This body holds two crossing gear shafts in oil and ties a right-angle geared motor to its machine. Measure x from the mid-plane, y from the motor joint, z from the sole.

- Output axis along x at y 104, z 63: two 6007 bearings (62 × 14), inner faces at x ±32; outside each a 1 mm shim, 62 × 2 circlip and 62 × 7 seal.
- Pinion axis along y at z 63: two 30203 bearings (40 mm), outer faces at y 17 and 53; shims and 40 × 1.75 circlips between.
- Bevel wheel, 93 mm, x −21 to 8, lowered from above.
- Helical wheel, 42 mm, on the pinion axis at y 2 to 13, driven by the motor's pinion above it.
- Motor axis z 91: adapter bore 108 H7, 3 deep; four M6 studs on 123 mm, first at 64° from x.
- Cover at z 122: M6 at x ±37, y 15.5, 58, 108, 158.
- Arm on either side: face x ±56, bore 70, six M6 on 82 mm.
- M8 feet, x ±45: sole y 63, 150; end face y 170, z 22, 87.
- Oil level and drain.
- Peak 72 Nm; tooth force 1,800 N.
- 4,000 a year.

The body needs accurate crossing bores inside a closed, complicated shape, 4,000 times a year. That suits die-cast aluminium A380 with only the seats, joint faces, feet, grooves and holes machined.

The die opens along the output axis and forms both bearing bosses. Four slides form the rooms from above, below, the motor side and the end. The side walls are 3.5 mm at the top and grow to about 5.5 mm at the floor through the core's 1° draft.

The wide top opening lets the bevel wheel in. The pinion's bearings share one 40 mm bore. Two grooves between them take the circlips, so shims rather than machined shoulders set the pinion's place. A groove 6 mm wide under this bore joins the oil on both sides.

Each side has a 70 mm spigot and six threads 12 mm deep, so the arm fits left or right. The drain sits in the left wall at z 16, just above the oil room's floor at z 10. Each side wall has an M10 × 1 level port at y 148.5, z 57, because the arm's 94 mm hub covers the level plug on its own side and leaves 17 mm in front of it, too little for a hex key. The plug on the other side stays free. The second port needs one more M10 × 1 plug and 10 × 14 × 1 sealing ring per unit, which are asked of the assembly's designer. Both feet are milled flat and drilled 9 mm for M8.

CAD program (CadQuery, mm):

```python
"""Gear housing."""

import cadquery as cq
from math import acos, cos, radians, sin, tan

DRAFT, STOCK = 1, 0.6  # castings' draft and machining stock
PLAY = 0.03
EASY = 0.1
LEAD_IN = (0.6, 1)
BEARINGS = {"6007": (35, 43.6, 62, 14)}
ROLLER_D = 40
ROLLER = 13.25
CENTRES = 28
OUT_Y, OUT_Z = 104, 63
AXIS = OUT_Z + CENTRES
TOP, RIM, BOLT_PAD, RIM_X, WIDE_X, WIDE_Y, END_Y = 122, 4.5, 8, 44.5, 51, 52, 164
SIDE, ROOM_X, ROOM_Y, FLOOR, FRONT_Y = 32.5, 29, (55, 156), 10, 15
FOOT_X, FOOT, FOOT_Y, FOOT_TOP, FOOT_HOLE_X = 52.5, 6.5, (53, 170), 101, 45
SOLE_HOLES, END_HOLES = (63, 150), (22, 87)  # for M8
BOSS_X, SPIGOT_X, SPIGOT_D, LUG_CIRCLE, LUG_D = 56, 58.5, 70, 82, 13
FEET = [(x, y) for x in (-FOOT_HOLE_X, FOOT_HOLE_X) for y in SOLE_HOLES], [(x, z) for x in (-FOOT_HOLE_X, FOOT_HOLE_X) for z in END_HOLES]
LUGS = [(LUG_CIRCLE / 2 * sin(radians(a)), LUG_CIRCLE / 2 * cos(radians(a))) for a in range(0, 360, 60)]
FLANGE_FLAT = 60
FLANGE_D = 134
FLANGE = 7.5
STUD_CIRCLE = 123
STUD_ANGLE = 64
STUDS = [(STUD_CIRCLE / 2 * cos(radians(a)), STUD_CIRCLE / 2 * sin(radians(a))) for a in range(STUD_ANGLE, 360, 90)]
REGISTER_D, REGISTER, MOUTH_D = 108, 3, 102
COVER_BOLTS = [(x, y) for x in (-37, 37) for y in (15.5, 58, 108, 158)]
SEAT_D = 16
OIL_WAY = (6, 22.4)
SOLE = 5
DRAIN, LEVEL, PORT_X, PORT_DEPTH = (128, 16), (148.5, 57), 35, 10  # drain in the left wall, a level plug in each, M10 x 1
OUT_BEARING_X = 32
TAIL_Y = 17
HEAD_Y = 53
CLEAR = {3: 3.4, 4: 4.5, 5: 5.5, 6: 6.6, 8: 9}
LUG_HOLE = (5, 16, 6, 12)
OUT_GROOVE = (65, 2.15, 2)
PINION_GROOVE = (42.5, 1.85, 1.75)
SHIM = 1
OUT_FLANK = OUT_BEARING_X + BEARINGS["6007"][3] + SHIM + OUT_GROOVE[2]
HEAD_FLANK, TAIL_FLANK = HEAD_Y - ROLLER - SHIM - PINION_GROOVE[2], TAIL_Y + ROLLER + SHIM + PINION_GROOVE[2]
PINION_GROOVES, PINION_BORE_END = (TAIL_FLANK - PINION_GROOVE[1], HEAD_FLANK), ROOM_Y[0] + 2


def facing(y, z=0):
    """The upright plane at y, its normal toward the motor (-Y)."""
    return cq.Plane.named("XZ", (0, y, z))


def across(x=0, y=0, z=0):
    """The upright plane at x, its normal along +X."""
    return cq.Plane.named("YZ", (x, y, z))


def placed(plane, body):
    return cq.Workplane(obj=body.val().moved(plane.location))


def turned(profile):
    """A round body about Z from its (radius, z) outline."""
    return cq.Workplane("XZ").polyline(profile).close().revolve(360, (0, 0, 0), (0, 1, 0))


def tube(bore, outside, z0, z1):
    return turned([(bore / 2, z0), (outside / 2, z0), (outside / 2, z1), (bore / 2, z1)])


def plug(d, depth, angle=DRAFT):
    """A drafted disc from z = 0 to the depth."""
    return turned([(0, 0), (d / 2, 0), (d / 2 - abs(depth) * tan(radians(angle)), depth), (0, depth)])


def mouth(d, z, way):
    """The chamfered mouth of a bore that runs from z that way, as (radius, z) points."""
    return [(d / 2 + LEAD_IN[0], z), (d / 2, z + way * LEAD_IN[1])]


def outline(*corners):
    """A face from corners (x, y) or (x, y, radius)."""
    shape = cq.Sketch().polygon([c[:2] for c in (*corners, corners[0])])
    for x, y, r in (c for c in corners if len(c) == 3):
        shape = shape.reset().vertices(cq.selectors.NearestToPointSelector((x, y, 0))).fillet(r)
    return shape.reset()


def oblong(x0, y0, x1, y1, r):
    return outline((x0, y0, r), (x1, y0, r), (x1, y1, r), (x0, y1, r))


def drafted(plane, shape, depth, angle=DRAFT, both=False):
    """The shape extruded from the plane, narrowing by its draft; a negative depth goes the other way."""
    body = cq.Workplane("XY").placeSketch(shape).extrude(abs(depth), taper=angle)
    if both or depth < 0:
        body = body.mirror("XY", union=both)
    return placed(plane, body)


def side_core(y0, z0, y1, z1, r):
    """A room across the housing that widens by the draft from x = 0 out to both sides."""
    reach = 60
    wider = reach * tan(radians(DRAFT))
    core = drafted(across(reach), oblong(y0 - wider, z0 - wider, y1 + wider, z1 + wider, r + wider), -reach)
    return core.mirror("YZ", union=True)


def spread(plane, places, body):
    """The body at each of the places (x, y) on the plane."""
    return cq.Workplane(obj=cq.Compound.makeCompound(
        [body.val().moved(plane.location * cq.Location((x, y, 0))) for x, y in places]))


def drill(plane, places, d, depth, tap=None, thread=None):
    """Drills into the plane, down to the drill's point; a thread is drawn plain at its major diameter."""
    steps = [(tap / 2, 0), (tap / 2, -thread), (d / 2, -thread)] if tap else [(d / 2, 0)]
    return spread(plane, places, turned([(0, 0), *steps, (d / 2, -depth), (0, -depth - 0.3 * d)]))


def pin(d, depth):
    """A die's tapered pin, from just above z = 0 downward."""
    return turned([(0, 1), (d / 2, 1), (d / 2 - (depth + 1) * tan(radians(DRAFT)), -depth), (0, -depth)])


def cover_outline():
    right = [(WIDE_X, 2), (WIDE_X, WIDE_Y - 5, 6), (RIM_X, WIDE_Y, 3), (RIM_X, END_Y, 5)]
    return right + [(-x, *rest) for x, *rest in reversed(right)]


def boss_outline(z):
    """The boss around the spigot and its lugs at height z, drawn in by the draft."""
    inset = z * tan(radians(DRAFT))
    disc, lug, blend, reach = SPIGOT_D / 2 + 2.2, LUG_D / 2 + 0.6, 1.5, LUG_CIRCLE / 2
    turn = acos((reach**2 + (disc + blend) ** 2 - (lug + blend) ** 2) / (2 * reach * (disc + blend)))

    def at(r, a):
        return cq.Vector(r * cos(a), r * sin(a), z)

    edges = []
    for a in [radians(d) for d in range(30, 390, 60)]:
        centre, blends = at(reach, a), []
        for way in (-1, 1):
            hollow = at(disc + blend, a + way * turn)
            on_disc = at(disc - inset, a + way * turn)
            on_lug = centre + (hollow - centre) * ((lug - inset) / (lug + blend))
            middle = hollow + ((on_disc - hollow) + (on_lug - hollow)).normalized() * (blend + inset)
            blends.append((on_disc, middle, on_lug))
        (disc0, middle0, lug0), (disc1, middle1, lug1) = blends
        edges += [
            cq.Edge.makeThreePointArc(disc0, middle0, lug0),
            cq.Edge.makeThreePointArc(lug0, at(reach + lug - inset, a), lug1),
            cq.Edge.makeThreePointArc(lug1, middle1, disc1),
            cq.Edge.makeThreePointArc(disc1, at(disc - inset, a + radians(30)), at(disc - inset, a + radians(60) - turn)),
        ]
    return cq.Wire.assembleEdges(edges)


FACE = facing(0, AXIS)
LINE = facing(0, OUT_Z)
OUTPUT = across(0, OUT_Y, OUT_Z)
PORTS = [(-1, DRAIN), (-1, LEVEL), (1, LEVEL)]  # -1 is the left wall; the arm's hub covers the level plug on its own side
SIDE_PORTS = [cq.Plane((way * PORT_X, y, z), (0, 0, 1), (way, 0, 0)) for way, (y, z) in PORTS]


def on_sides(body):
    """The body on the output's axis, on both sides of the housing."""
    return placed(OUTPUT, body).mirror("YZ", union=True)


def flange_side():
    """All that lies on the motor's side of the flange's drafted back."""
    back, edge = FLANGE + 0.5, FLANGE + 0.5 - 130 * tan(radians(DRAFT))
    return (
        cq.Workplane("XY", origin=(0, 0, -100))
        .polyline([(0, back), (-130, edge), (-130, -100), (130, -100), (130, edge)])
        .close()
        .extrude(400)
    )


def housing_cores():
    """The rooms of the casting, by the way that each core draws out."""
    high = cq.Plane.named("XY", (0, 0, TOP + 3))
    top = drafted(high, oblong(-ROOM_X, ROOM_Y[0], ROOM_X, ROOM_Y[1], 5), FLOOR - TOP - 3)
    top = top.faces("<Z").edges().fillet(2)
    # over the pinion's bearings
    neck = drafted(high, oblong(-ROOM_X + 0.3, FRONT_Y + 5, ROOM_X - 0.3, ROOM_Y[0] + 12, 5), OUT_Z + 17 - TOP - 3)
    top = top.union(neck.cut(cq.Workplane("XZ", origin=(0, 100, OUT_Z)).circle(24.5).extrude(200)))

    front = (
        drafted(facing(-STOCK, AXIS), oblong(-ROOM_X, -60, ROOM_X, TOP - 4 - AXIS, 3), -FRONT_Y - STOCK, 2)
        .intersect(placed(facing(-STOCK, AXIS), plug(MOUTH_D, -FRONT_Y - STOCK, 2)))
        .union(placed(FACE, turned([(0, REGISTER + 1), (MOUTH_D / 2 + 0.4, REGISTER + 1), (MOUTH_D / 2 + 0.1, -2), (MOUTH_D / 2 - 1, -3), (0, -3)])))
        .union(drafted(facing(FRONT_Y, AXIS), oblong(-20, 0, 20, 20, 4), -7, 3))
        .union(placed(LINE, turned([(0, -FRONT_Y), (19.7, -FRONT_Y), (19.1, -ROOM_Y[0] - 3), (0, -ROOM_Y[0] - 3)])))
        .union(drafted(facing(FRONT_Y, OUT_Z), oblong(-OIL_WAY[0] / 2, -OIL_WAY[1], OIL_WAY[0] / 2, -10, 1.5), FRONT_Y - ROOM_Y[0] - 3, 0.6))
    )
    end = drafted(facing(FOOT_Y[1] + STOCK), oblong(-ROOM_X, 5, ROOM_X, FOOT_TOP - 4, 3), FOOT_Y[1] + STOCK - ROOM_Y[1] - 3.5, 3)
    sole = drafted(cq.Plane.named("XY", (0, 0, -STOCK)), oblong(-ROOM_X - 1, ROOM_Y[0] + 2, ROOM_X + 1, ROOM_Y[1] + 1, 3), SOLE + 0.3, 3)
    return {"+Z": top, "-Y": front, "+Y": end, "-Z": sole}


def cast_walls():
    """The walls around the rooms, with an arch between the front and the gear room."""
    y0, y1, arch = FRONT_Y + 5, ROOM_Y[0] - 3, OUT_Z + 12
    upper = outline((2, OUT_Z), (ROOM_Y[1] + 5, OUT_Z), (ROOM_Y[1] + 5, TOP - 1), (2, TOP - 1))
    front = outline((2, AXIS - 56), (y0, AXIS - 56, 3), (y0, arch + 8), (2, arch + 8))
    rear = outline((y1, 2, 2), (FOOT_Y[1] - 4, 2), (FOOT_Y[1] - 4, FOOT_TOP - 1), (y1, FOOT_TOP - 1))
    return (
        drafted(across(), upper, SIDE, both=True)
        .cut(side_core(y0, 0, y1, arch, 3))
        .union(drafted(across(), front, SIDE, both=True))
        .union(drafted(across(), rear, SIDE, both=True))
    )


def cast_rim():
    """The rim under the cover, thicker at each bolt."""
    rim = drafted(across(), oblong(0, TOP - RIM - 0.6, END_Y + 0.3, TOP + 1.3, 1.2), WIDE_X + 1, both=True)
    for y in sorted({y for _, y in COVER_BOLTS}):
        rim = rim.union(drafted(across(0, y, TOP), oblong(-6, -BOLT_PAD - 0.6, 6, -1, 2), RIM_X - 1, both=True))
    return rim.intersect(cq.Workplane("XY", origin=(0, 0, TOP - 15)).placeSketch(outline(*cover_outline())).extrude(30))


def cast_feet():
    y0, y1 = FOOT_Y
    inner, top = y1 - FOOT - 0.8, FOOT + 0.8
    corner = outline((inner - 9, -5), (y1 + 5, -5), (y1 + 5, top + 9), (inner - 9, top + 9))
    sole = outline((y0 - 1, -5), (y1 + 5, -5), (y1 + 5, top), (y0 - 1, top, 2))
    end = outline((inner, -5), (y1 + 5, -5), (y1 + 5, FOOT_TOP + 1), (inner, FOOT_TOP + 1, 2))
    return (
        drafted(across(), corner, FOOT_X, both=True)
        .cut(side_core(y0, top, inner, FOOT_TOP, 1))
        .union(drafted(across(), sole, FOOT_X, both=True))
        .union(drafted(across(), end, FOOT_X, both=True))
        .intersect(cq.Workplane("XY").box(200, 200, 200, centered=(True, False, False)).translate((0, y1 + STOCK - 200, -STOCK)))
    )


def cast_flange():
    """The flange and register for the adapter."""
    back, depth = facing(FLANGE + 1, AXIS), FLANGE + 1 + STOCK
    square = outline((-FLANGE_FLAT, -FLANGE_FLAT), (FLANGE_FLAT, -FLANGE_FLAT), (FLANGE_FLAT, FLANGE_FLAT), (-FLANGE_FLAT, FLANGE_FLAT))
    return (
        drafted(back, square, depth)
        .intersect(placed(back, plug(FLANGE_D, depth)))
        .intersect(flange_side())
        .union(placed(FACE, turned([(0, 0), (REGISTER_D / 2 + STOCK, 0), (REGISTER_D / 2 + 0.4, REGISTER + STOCK), (0, REGISTER + STOCK)])))
    )


def cast_gear_housing():
    seat = BEARINGS["6007"][2] / 2
    boss = cq.Workplane(obj=cq.Solid.makeLoft([boss_outline(0), boss_outline(BOSS_X + STOCK)], True))
    casting = (
        cast_walls()
        .cut(placed(FACE, tube(MOUTH_D + 9, 200, -FRONT_Y - 6, 0)))
        .union(cq.Workplane("XZ", origin=(0, ROOM_Y[0], OUT_Z)).circle(25).extrude(ROOM_Y[0] - FRONT_Y))
        .union(cast_rim())
        .union(cast_feet())
        .union(on_sides(boss))
        .union(on_sides(turned([(0, BOSS_X), (SPIGOT_D / 2 + STOCK, BOSS_X), (SPIGOT_D / 2 + 0.4, SPIGOT_X + STOCK), (0, SPIGOT_X + STOCK)])))
        .cut(on_sides(turned([(0, 25), (seat - 0.8, 25), (seat - 0.3, SPIGOT_X + 1), (0, SPIGOT_X + 1)])))
        .cut(spread(across(BOSS_X, OUT_Y, OUT_Z), LUGS, pin(4.9, 22)).mirror("YZ", union=True))
    )
    for (way, (y, z)), low, port in zip(PORTS, (12, 9, 9), SIDE_PORTS):  # pads for the drain and the level plugs
        casting = casting.union(drafted(across(way * (SIDE - 1)), oblong(y - 9, z - low, y + 9, z + 9, 8), way * (PORT_X + STOCK - SIDE + 1), 3))
        casting = casting.cut(placed(port, pin(8, PORT_DEPTH - 1)))
    casting = casting.union(cast_flange())
    for core in housing_cores().values():
        casting = casting.cut(core)
    return casting


seat, rim, spigot = BEARINGS["6007"][2], (REGISTER_D - PLAY) / 2, (SPIGOT_D - EASY) / 2
housing = (
    cast_gear_housing()
    .cut(cq.Workplane("XY").box(200, 400, 5, centered=(True, True, False)).translate((0, 0, -5)))  # sole
    .cut(cq.Workplane("XY").box(200, 5, 300, centered=(True, False, True)).translate((0, FOOT_Y[1], 0)))  # end foot
    .cut(cq.Workplane("XY").box(200, 200, 5, centered=(True, False, False)).translate((0, FLANGE + 0.6, TOP)))  # cover face
    .cut(placed(FACE, turned([(rim, 0), (80, 0), (80, 5), (40, 5), (40, REGISTER), (rim, REGISTER)])))
)

# seat of the bevel pinion's bearings
housing = housing.cut(placed(LINE, turned([(0, -FRONT_Y), *mouth(ROLLER_D, -FRONT_Y, -1), (ROLLER_D / 2, 2 - PINION_BORE_END), (ROLLER_D / 2 + 2, -PINION_BORE_END), (0, -PINION_BORE_END)])))
for y in PINION_GROOVES:
    housing = housing.cut(placed(LINE, tube(0, PINION_GROOVE[0], -y - PINION_GROOVE[1], -y)))

housing = (
    housing
    .cut(on_sides(turned([(0, 0), (seat / 2, 0), *mouth(seat, SPIGOT_X, -1)[::-1], (spigot, SPIGOT_X), (spigot, BOSS_X), (51, BOSS_X), (51, 62), (0, 62)])))
    .cut(on_sides(tube(0, OUT_GROOVE[0], OUT_FLANK - OUT_GROOVE[1], OUT_FLANK)))
    .cut(drill(across(BOSS_X, OUT_Y, OUT_Z), LUGS, *LUG_HOLE).mirror("YZ", union=True))
    .cut(drill(cq.Plane.named("XY", (0, 0, TOP)), COVER_BOLTS, 6, BOLT_PAD + 0.4))
    .cut(drill(FACE, STUDS, 6, FLANGE + 0.5))
    .cut(drill(cq.Plane.named("XY", (0, 0, FOOT + 1)), FEET[0], CLEAR[8], FOOT + 1))
    .cut(drill(facing(FOOT_Y[1] - FOOT - 1), FEET[1], CLEAR[8], FOOT + 1))
)
for port in SIDE_PORTS:
    housing = housing.cut(placed(port, tube(0, SEAT_D, 0, 2))).cut(placed(port, tube(0, 10, -PORT_DEPTH, 0)))

result = housing
```
